We need a far-end bearing block for the ball screws of a wafer stage, 60 a year. Take x 0 as the face toward the nut, +x away from it, the bed as z 0 and the screw's axis as y 0, z 30. The screw carries an 8 × 22 × 7 ball bearing at x 1 to 8; its 8 mm journal ends at x 10. The screw is held lengthwise at its other end, up to 592 mm away, and must be free to grow. Two buffers with M4 studs sit on the x 0 face at y ±28, z 30; in a crash the drive pushes up to 1,360 N into them. The bed offers M6 threads at x 17, y ±27, and 6 mm dowels, 4 proud, at x 13, y ±14. A carriage tunnel 80 wide and 50 high runs over the whole block.

Only the crash loads this block hard; the bearing just steadies the screw. It is a milled 6061 block, 26 long, 70 wide and 47 high, which leaves 3 mm under the tunnel.

The bearing's bore is 22.02 wide and 9 deep, so the outer ring slides with 1 mm free at each end. A 592 mm steel screw grows only about 0.07 mm in 10 K. Behind the seat a 17 mm hole clears the journal.

In a crash 1,360 N acts 30 mm above the bed: 41 N m, tipping the block over its rear edge. The M6 screws stand only 9 mm from that edge, so each must hold about 2.3 kN, which is well within an M6 screw's preload. Their heads are sunk 12 mm. The dowel holes are 8 deep for pins that stand 4 proud, so the pins never bottom.

CAD program (CadQuery, mm):

```python
"""Screw support."""

import cadquery as cq


def grid(us, vs):
    return [(u, v) for u in us for v in vs]


PITCH = {2.5: 0.45, 3: 0.5, 4: 0.7, 5: 0.8, 6: 1, 8: 1.25, 10: 1.5, 16: 2}
CLEAR = {2.5: 2.9, 3: 3.4, 4: 4.5, 5: 5.5, 6: 6.6, 8: 9, 10: 11}
COUNTERBORE = {3: 6.5, 4: 8, 5: 10, 6: 11, 8: 15, 10: 18}
LEAD_IN = 0.5
SLIP = 0.02
SCREW_Z = 30
HOUSING_W = 70
HOUSING_H = 47
HOUSING_SCREW_SUNK = 12
SUPPORT_L, SUPPORT_SCREWS, SUPPORT_DOWELS, SUPPORT_BEARING_D = 26, grid((17,), (-27, 27)), grid((13,), (-14, 14)), 22
DATUM_PROUD = 4
BUFFER_HOLES = grid((-28, 28), (SCREW_Z,))
PIN_D = 6


def drill(body, plane, points, d, depth):
    return body.copyWorkplane(cq.Workplane(plane)).pushPoints(points).circle(d / 2).cutBlind(depth)


def tap(body, plane, points, size, depth):
    """A blind thread, with its core hole three pitches deeper."""
    body = drill(body, plane, points, size, depth)
    return drill(body, plane, points, size - PITCH[size], depth + 3 * PITCH[size])


def make_screw_support():
    part = cq.Workplane("XY").box(SUPPORT_L, HOUSING_W, HOUSING_H, centered=(False, True, False))

    # A bore that fits, with a lead-in at its mouth.
    part = drill(part, "YZ", [(0, SCREW_Z)], SUPPORT_BEARING_D + 0.02, 9)  # the outer ring floats
    part = part.faces("<X").edges("%CIRCLE").chamfer(LEAD_IN)
    part = drill(part, "YZ", [(0, SCREW_Z)], 17, SUPPORT_L)

    part = tap(part, "YZ", BUFFER_HOLES, 4, 7)
    part = (
        part.copyWorkplane(cq.Workplane("XY", origin=(0, 0, HOUSING_H)))
        .pushPoints(SUPPORT_SCREWS)
        .cboreHole(CLEAR[6], COUNTERBORE[6], HOUSING_SCREW_SUNK)
    )
    return drill(part, "XY", SUPPORT_DOWELS, PIN_D + SLIP, 2 * DATUM_PROUD)


result = make_screw_support()
```
